Positions are from the hinge axis, which lies level, 15 mm above the bench.

- Closes a tool compartment in a machine's front wall; opened by hand with about 5 N.
- Hinge: a 3 mm pin through two sheet walls, 66.6 mm apart inside.
- The wall has a crease 6.5 mm in front and 18 above. From there it leans back 9 degrees upward and 5 degrees downward.
- Opening: 69.6 mm wide. Free width from its middle: 45.5 left, 39.5 right. The case top is 95 above.
- Shelves inside end 1.2 mm in front of the axis.
- A steel lip 6 mm behind, 74 to 93 above, attracts a 6 × 3 magnet.
- The floor's edge, 5.5 behind and 3 to 5 below, can stop the open door.
- A knob, 7 mm long with an M3 thread, goes on the front.
- 1,500 a year.

The front wall leans away from the door, so the door is a hollow wedge. Its face is upright and its rim follows the wall. That shape calls for a moulding, and ABS with 2 mm walls is enough for a hand-worked door.

It is 83 mm wide and covers the opening on both sides. Two lugs, 1.8 mm thick at the root, run 0.3 to 0.4 mm inside the compartment's walls. Their 3.2 mm holes are drilled in line after moulding, which saves slides in the mould. Between the face and each heel, the lug's underside starts 0.1 mm below the face's lower edge and slopes down to the heel. If it lay 0.3 mm above that edge, the notch would be an undercut and would need slides after all.

The lugs' heels meet the floor's edge at 89 degrees. The knob then hangs about 0.4 mm above the bench, so the door can't go much further.

Ribs 1.2 mm thick and 5 mm high stiffen the face and clear the shelves by 0.6 mm. A cored boss brings the magnet to the steel lip.

CAD program (build123d, mm):

```python
"""Door. x = 0 is its middle, 3 mm left of the opening's; y = 0 is the wall's crease, with y toward the back; z = 0 is the bench.
The hinge axis lies at y = 6.5, z = 15. DOOR_X, LINER_X and the x of MAGNET_AT are places across the whole machine."""

import math
from build123d import *

CASE_H = 100
FOOT_H = 10
CASE_TOP = FOOT_H + CASE_H
CHASSIS_T = 2
COVER_T = 1.2
FLOOR = FOOT_H + CHASSIS_T
CREASE_Z, PANEL_LEAN, APRON_LEAN = 33, 9, 5
MOULD_R = 0.8
HOLE_PLAY = 0.2
DOOR_X, DOOR_W, DOOR_T, DOOR_GAP = -217.5, 83, 2, 0.3
DOOR_Z, DOOR_BROW = (11.5, 109), 101
DOOR_HINGE, DOOR_SWING, DOOR_PIN_D, DOOR_LUG_R, DOOR_LUG_T = (6.5, 15), 89, 3, 4, 1.8
RIB_T, RIB_H, RIB_Z, CROSS_RIB_Z, RIB_PITCH, KNOB_RING = 1.2, 5, (22, 96), (36, 76), 52, 8
KNOB_Z = 87.5
LINER_X = -214.5
LINER_W = 69
LINER_BACK = 48
LINER_LIP_Y = 12.5
SILL_Y = 12
DOOR_LUG_PITCH = LINER_W - 2 * (COVER_T + DOOR_GAP) - DOOR_LUG_T
MAGNET_AT, MAGNET_D, MAGNET_T = (-200, 93), 6, 3
CLEAR = {2: 2.4, 3: 3.4, 4: 4.5, 5: 5.5, 6: 6.6}
UP = (Align.CENTER, Align.CENTER, Align.MIN)


def tan(angle):
    return math.tan(math.radians(angle))


def plus(a, b):
    return (a[0] + b[0], a[1] + b[1])


def minus(a, b):
    return (a[0] - b[0], a[1] - b[1])


def turned(point, angle):
    c, s = math.cos(math.radians(angle)), math.sin(math.radians(angle))
    return (point[0] * c - point[1] * s, point[0] * s + point[1] * c)


def heading(a, b):
    return math.degrees(math.atan2(b[1] - a[1], b[0] - a[0]))


def front(z, out=0):
    """The point (y, z) of the front wall's outer face at height z, or that far before it."""
    return ((z - CREASE_Z) * tan(PANEL_LEAN if z > CREASE_Z else -APRON_LEAN) - out, z)


def outline(points):
    """A polygon of (x, y) or (x, y, corner radius)."""
    with BuildSketch() as shape:
        Polygon(*[p[:2] for p in points], align=None)
        for p in points:
            if len(p) > 2:
                fillet(shape.vertices().sort_by_distance((p[0], p[1], 0))[0], p[2])
    return shape.sketch


def door_lug():  # its heel meets the floor's edge when the door is open
    heel = [plus(DOOR_HINGE, turned(minus((SILL_Y, z), DOOR_HINGE), -DOOR_SWING)) for z in (FOOT_H - 1, FLOOR)]
    with BuildPart() as lug:
        with BuildSketch(Plane.YZ):
            # from the face's lower edge the underside runs down to the heel, so no notch traps the mould
            Polygon((-DOOR_T, DOOR_Z[0] + 0.5), (heel[0][0], DOOR_Z[0]), *heel, plus(DOOR_HINGE, turned((DOOR_LUG_R, 0), -60)),
                    plus(DOOR_HINGE, turned((DOOR_LUG_R, 0), 30)), (-DOOR_T, DOOR_HINGE[1] + 5 * DOOR_LUG_R), align=None)
            with Locations(DOOR_HINGE):
                Circle(DOOR_LUG_R)
        extrude(amount=DOOR_LUG_T, both=True)
        with BuildSketch():
            with Locations((0, -DOOR_T)):
                Trapezoid(DOOR_LUG_T, SILL_Y + DOOR_T, 89.4, align=(Align.CENTER, Align.MIN))
        extrude(amount=DOOR_BROW, mode=Mode.INTERSECT)
    return lug.part


def door_body(inset, bottom):
    """The door's wedge, running on into the case; inset gives its hollow back."""
    brow, top = (-DOOR_GAP - DOOR_T, DOOR_BROW), front(DOOR_Z[1], DOOR_GAP)
    slope = heading(brow, top)
    face, far = brow[0] + inset, top[0] + 4
    roof = [(y, DOOR_BROW + (y - brow[0]) * tan(slope) - inset / math.cos(math.radians(slope))) for y in (far, face)]
    with BuildPart() as body:
        with BuildSketch(Plane.XZ.offset(-far)):
            with Locations((0, bottom)):
                Rectangle(DOOR_W - 2 * inset, 2 * CASE_TOP, align=(Align.CENTER, Align.MIN))
        extrude(amount=far - face, taper=1)
        extrude(Plane.YZ * outline([(face, 0), (far, 0), roof[0], (*roof[1], 4 - inset)]), DOOR_W, both=True, mode=Mode.INTERSECT)
        fillet([e for e in body.edges() if abs(e.center().X) > DOOR_W / 4 and e.center().Y < SILL_Y and e.center().Z > CREASE_Z], MOULD_R if inset else 1.8)
    return body.part


def door_ribs():
    """A ring round the knob's screw, a spine down from it, a rib toward each side, and two across."""
    back = Plane((0, -DOOR_GAP, 0), x_dir=(-1, 0, 0), z_dir=(0, 1, 0))
    with BuildPart() as ribs:
        with BuildSketch(back):
            with Locations((0, KNOB_Z)):
                Circle(KNOB_RING / 2 + RIB_T)
                SlotOverall(KNOB_Z - RIB_Z[0], RIB_T, rotation=90, align=(Align.MAX, Align.CENTER))
                Circle(KNOB_RING / 2, mode=Mode.SUBTRACT)
            with Locations((0, sum(RIB_Z) / 2)), GridLocations(RIB_PITCH, 0, 2, 1):
                SlotOverall(RIB_Z[1] - RIB_Z[0], RIB_T, rotation=90)
            with Locations(*[(0, z) for z in CROSS_RIB_Z]):
                Rectangle(RIB_PITCH, RIB_T)
            fillet([v for v in vertices() if any(abs(v.Y - z) < RIB_T for z in (*CROSS_RIB_Z, KNOB_Z - KNOB_RING / 2 - RIB_T))], MOULD_R)
        extrude(amount=RIB_H)
        draft(ribs.faces().filter_by(Plane.XZ, reverse=True), back, 0.6)
    return ribs.part


drilled = True

boss, bore = LINER_LIP_Y + DOOR_GAP, MAGNET_D / 2 + 0.05
with BuildPart() as door:
    add(door_body(0, DOOR_Z[0]))
    add(door_body(DOOR_T, 0), mode=Mode.SUBTRACT)
    behind = [(-DOOR_GAP, 0), (LINER_BACK, 0), (LINER_BACK, CASE_TOP + 5), front(CASE_TOP + 5, DOOR_GAP), front(CREASE_Z, DOOR_GAP)]
    extrude(Plane.YZ * outline(behind), DOOR_W, both=True, mode=Mode.SUBTRACT)  # the rim follows the leaning wall
    with Locations((LINER_X - DOOR_X, 0)), GridLocations(DOOR_LUG_PITCH, 0, 2, 1):
        add(door_lug())
    add(door_ribs())
    if drilled:
        with Locations(Location((0, *DOOR_HINGE), (0, 90, 0))):
            Cylinder((DOOR_PIN_D + HOLE_PLAY) / 2, DOOR_W, mode=Mode.SUBTRACT)
    with Locations(Location((MAGNET_AT[0] - DOOR_X, LINER_LIP_Y, MAGNET_AT[1]), (90, 0, 0))):  # cored boss for the magnet
        Cone(bore + 0.9, bore + 1.02, boss, align=UP)
        Cone(bore - 0.3, bore - 0.42, boss, align=UP, mode=Mode.SUBTRACT)
        Cylinder(bore, MAGNET_T, align=UP, mode=Mode.SUBTRACT)
    *floors, inside = door.faces().filter_by(Plane.XZ).filter_by_position(Axis.Y, -2 * DOOR_GAP, 0).sort_by(SortBy.AREA)
    roots = inside.inner_wires().edges().filter_by(Axis.X, reverse=True)
    lug_roots = inside.outer_wire().edges().filter_by(Axis.Z).filter_by_position(Axis.X, 2 * DOOR_T - DOOR_W / 2, DOOR_W / 2 - 2 * DOOR_T)  # they run out at the lower edge
    fillet([*roots, *lug_roots, *ShapeList(floors).edges()], DOOR_T / 4)
    with Locations(Location((0, 0, KNOB_Z), (90, 0, 0))):
        Cylinder(CLEAR[3] / 2, 4 * DOOR_T, mode=Mode.SUBTRACT)

result = door.part
```
